- Closes one end of a handling module's housing and carries its curved cover. 600 a year.
- Datum: module centre plane, lower edge, machine face. Sizes are across, up and out.
- Base plate end: 142 across, 180 high, 22 thick; M6 threads 11 and 169 up, 11 out.
- Cover: 2 mm sheet, outside radius 360 mm about an upright axis 235.5 mm behind the machine face. Its edge lies at 25.65° from the centre plane. M4 screws at 24.7°, 16.5 and 163.5 up, reach 7.2 mm past the sheet.
- A 3 mm hexagon key must reach an adjuster 90 up, 25.5 out.
- Moving parts inside come out to 134 across; the housing may reach 180.
- Load: the cover and knocks in handling. Dry hall.

The profile is the same over the full height, so I extrude it in 6063-T6, mill it to 180 mm and drill it. One piece turned over serves both ends, because its holes are symmetrical about mid-height.

The wall is 18 mm, enough to sink the M6 heads 7 mm and leave 11 mm under them. Towards the front it thickens to 23 mm. The cover's threads enter at 24.7° and lean inward; in an 18 mm wall the tap drill would end about 1.5 mm from the inner face, and here about 6.5 mm remain.

The front edge follows the sheet's 358 mm inner radius. A lip stands beside the sheet's edge with a 0.3 mm gap, so the cut edge is not exposed. A 7.5 mm hole lets the hexagon key through to the adjuster. The inner face also has an upright T-slot. The plate is anodised.

The model, in CadQuery:

```python
"""Side plate. X runs out from the machine face, Y inward from the outer face, which lies 160 across, and Z up from mid-height, 90 above the lower edge."""

from math import asin, cos, degrees, radians, sin
import cadquery as cq

PITCH = {2: 0.4, 3: 0.5, 4: 0.7, 5: 0.8, 6: 1}
TAP_DRILL = {3: 2.5, 4: 3.3, 5: 4.2, 6: 5}
CLEARANCE = {2: 2.2, 3: 3.4, 4: 4.5, 5: 5.5, 6: 6.6}
COUNTERBORE = {2: 4.2, 3: 6.2, 4: 8, 5: 9.5, 6: 11.5}
WIDTH, HEIGHT = 320, 180
SIDE_T, SIDE_FRONT_T, SIDE_STEP = 18, 23, (70, 72.5)
SIDE_SLOT_OUT, SLOT_LIP = 39.5, 0.5
SIDE_SLOT = [(3.25, 0), (3.25, 2), (6.5, 2), (6.5, 4.5), (3.5, 7.5)]  # half width, depth
SIDE_SCREW_OUT = 11
SIDE_SCREW_EDGE = 11
SIDE_SCREW_SINK = 7
ACCESS_D = 7.5
COVER_R, COVER_T, CROWN = 360, 2, 124.5
COVER_ANGLE = 25.65
COVER_SCREW_ANGLE = 24.7
COVER_AXIS = CROWN - COVER_R
COVER_SCREW_EDGE = 16.5
COVER_TAP = 9
COVER_GAP = 0.3
ADJUSTER_OUT = 25.5
HANDS = (-1, 1)
SIDE_SCREWS = [h * (HEIGHT / 2 - SIDE_SCREW_EDGE) for h in HANDS]
COVER_SCREWS = [h * (HEIGHT / 2 - COVER_SCREW_EDGE) for h in HANDS]


def tapped(holes, size, depth):
    """A blind thread, drilled three pitches deeper."""
    return holes.cboreHole(TAP_DRILL[size], size, depth, depth + 3 * PITCH[size])


def t_slot(half):
    """A slot's outline, its mouth on the X axis and its depth along +Y."""
    return [*half, *[(-x, y) for x, y in reversed(half)]]


def lipped(half):
    """A slot's half outline with a chamfered mouth."""
    width = half[0][0]
    return [(width + SLOT_LIP, 0), (width, SLOT_LIP), *half[1:]]


def on_bow(radius, angle):
    """A point of the cover's bow: out, across."""
    return COVER_AXIS + radius * cos(radians(angle)), radius * sin(radians(angle))


def side_extrusion():
    """The extrusion: X out, Y in from the outer face. Its front edge follows the cover, behind a lip."""
    inner_r = COVER_R - COVER_T
    lip = COVER_ANGLE + degrees(COVER_GAP / COVER_R)
    outer, inner = degrees(asin(WIDTH / 2 / COVER_R)), degrees(asin((WIDTH / 2 - SIDE_FRONT_T) / inner_r))
    bow = [
        on_bow(COVER_R, outer),
        on_bow(COVER_R, lip),
        on_bow(inner_r, lip),
        on_bow(inner_r, (lip + inner) / 2),
        on_bow(inner_r, inner),
    ]
    corner, lip_top, lip_root, middle, nose = [(out, WIDTH / 2 - across) for out, across in bow]
    slot = (
        cq.Workplane(cq.Plane((SIDE_SLOT_OUT, SIDE_T, 0), (-1, 0, 0), (0, 0, 1)))
        .polyline(t_slot(lipped(SIDE_SLOT)))
        .close()
        .extrude(HEIGHT / 2, both=True)
    )
    return (
        cq.Workplane("XY")
        .polyline([nose, (SIDE_STEP[1], SIDE_FRONT_T), (SIDE_STEP[0], SIDE_T), (0, SIDE_T), (0, 0), corner, lip_top, lip_root])
        .threePointArc(middle, nose)
        .close()
        .extrude(HEIGHT / 2, both=True)
        .edges("|Z")
        .edges(cq.selectors.NearestToPointSelector((*corner, 0)))
        .fillet(1.5)
        .cut(slot)
    )


def cover_screw_seat():
    """Where the cover screws enter a side plate, with X along the plate's height."""
    out, across = on_bow(COVER_R - COVER_T, COVER_SCREW_ANGLE)
    angle = radians(COVER_SCREW_ANGLE)
    return cq.Workplane(cq.Plane((out, WIDTH / 2 - across, 0), (0, 0, 1), (cos(angle), -sin(angle), 0)))


part = (
    side_extrusion()
    .copyWorkplane(cq.Workplane("XZ"))
    .pushPoints([(SIDE_SCREW_OUT, z) for z in SIDE_SCREWS])
    .cboreHole(CLEARANCE[6], COUNTERBORE[6], SIDE_SCREW_SINK, SIDE_T)
    .copyWorkplane(cq.Workplane("XZ"))
    .pushPoints([(ADJUSTER_OUT, 0)])
    .hole(ACCESS_D, SIDE_T)
)
cover_holes = part.copyWorkplane(cover_screw_seat().workplane(offset=1)).pushPoints([(z, 0) for z in COVER_SCREWS])

result = tapped(cover_holes, 4, COVER_TAP + 1)
```
